A laser scanner looks out from under a sheet-metal rain hood, tilted forward and down. Water runs along the hood's roof to its front edge and can blow onto the glass. A small peak is wanted there.

- Hood: 176 mm wide. Its front lip hangs 17 mm below the roof's top surface. The fold between roof and lip has an outside radius of 3 mm. Datum: the lip's front face and the roof's top.
- The lip has two M4 threads, 10.5 mm below the datum and 45 mm to each side of the middle.
- The glass is 20 mm behind the lip. Drops should leave at least 30 mm in front of it.
- The laser's fan passes below the lip, so nothing may hang lower than the lip does.
- It sees sun and rain, must not throw glare at the glass, and comes off for cleaning.
- 12 a year.

An angle of 1.5 mm sheet with a single bend and a bead of silicone does this. The upright leg is 17 mm high, exactly as deep as the lip it lies on, so the laser's view stays as it was. The top leg is level with the hood's roof and reaches 14 mm forward; drops that run off its front edge leave 34 mm in front of the glass.

The visor's bend and the hood's fold are both rounded to 3 mm, which leaves a groove 6 mm wide and 3 mm deep between them. Left open, it lets water seep down behind the upright leg and drop 20 mm in front of the glass, 10 mm short of the need. So a bead of black neutral-cure silicone fills the groove level with the roof over the full 168 mm. The bead is cast with the visor screwed on and the hood's edge waxed, so that it sticks to the visor alone and comes off with it. For casting, the visor sits 0.2 mm high, within the play of its holes. Afterwards it is always pressed down flush with the lip as its screws are tightened, which squeezes the bead onto the hood and keeps water from creeping under it.

It is 168 mm wide, 4 mm short of the hood at each side, which keeps it off the hood's folded corners. The peak's front corners are rounded to 4 mm, because hands work close to it.

Two 4.5 mm holes fit the M4 threads with a little play for lining up. 5052 sheet takes the 1.5 mm inside radius without cracking and stands the weather. Black anodising keeps sunlight from glaring into the scanner. Laser cutting and one stroke of the brake need no tool of their own.

The model, in CadQuery, with sheet and silicone bead drawn as one body:

```python
"""Visor. Its face x = 0 lies on the hood's lip; the peak shades the window.

Forward is -x, and the top of the hood's roof is at z = 76.5.
"""

import math

import cadquery as cq

SIDES = (-1, 1)
CLEAR = {3: 3.4, 4: 4.5, 5: 5.5, 6: 6.6, 8: 9}
SCANNER_H = 75
HOOD_T = 1.5
HOOD_LIP = 17
VISOR_W, VISOR_REACH, VISOR_SCREWS = 168, 14, [(s * 45, 66) for s in SIDES]

t, top = HOOD_T, SCANNER_H + HOOD_T

visor = (
    cq.Workplane("XZ")
    .moveTo(0, top - HOOD_LIP)
    .lineTo(0, top - 2 * t)
    .tangentArcPoint((-2 * t, top), relative=False)
    .lineTo(-VISOR_REACH, top)
    .lineTo(-VISOR_REACH, top - t)
    .lineTo(-2 * t, top - t)
    .tangentArcPoint((-t, top - 2 * t), relative=False)
    .lineTo(-t, top - HOOD_LIP)
    .close()
    .extrude(VISOR_W / 2, both=True)
    .edges("|Z")
    .edges("<X")
    .fillet(4)
)

screws = cq.Workplane("YZ").pushPoints(VISOR_SCREWS).circle(CLEAR[4] / 2).extrude(-t)
visor = visor.cut(screws)

# The silicone bead between this bend and the hood's fold; its feather edges are not drawn
rear, middle, front = [
    (2 * t + 2 * t * math.cos(math.radians(a)), top - 2 * t + 2 * t * math.sin(math.radians(a)))
    for a in (110, 135, 160)
]
bead = (
    cq.Workplane("XZ")
    .moveTo(*rear)
    .threePointArc(middle, front)
    .lineTo(-2 * t, top)
    .lineTo(rear[0], top)
    .close()
    .extrude(VISOR_W / 2, both=True)
)

result = visor.union(bead)
```
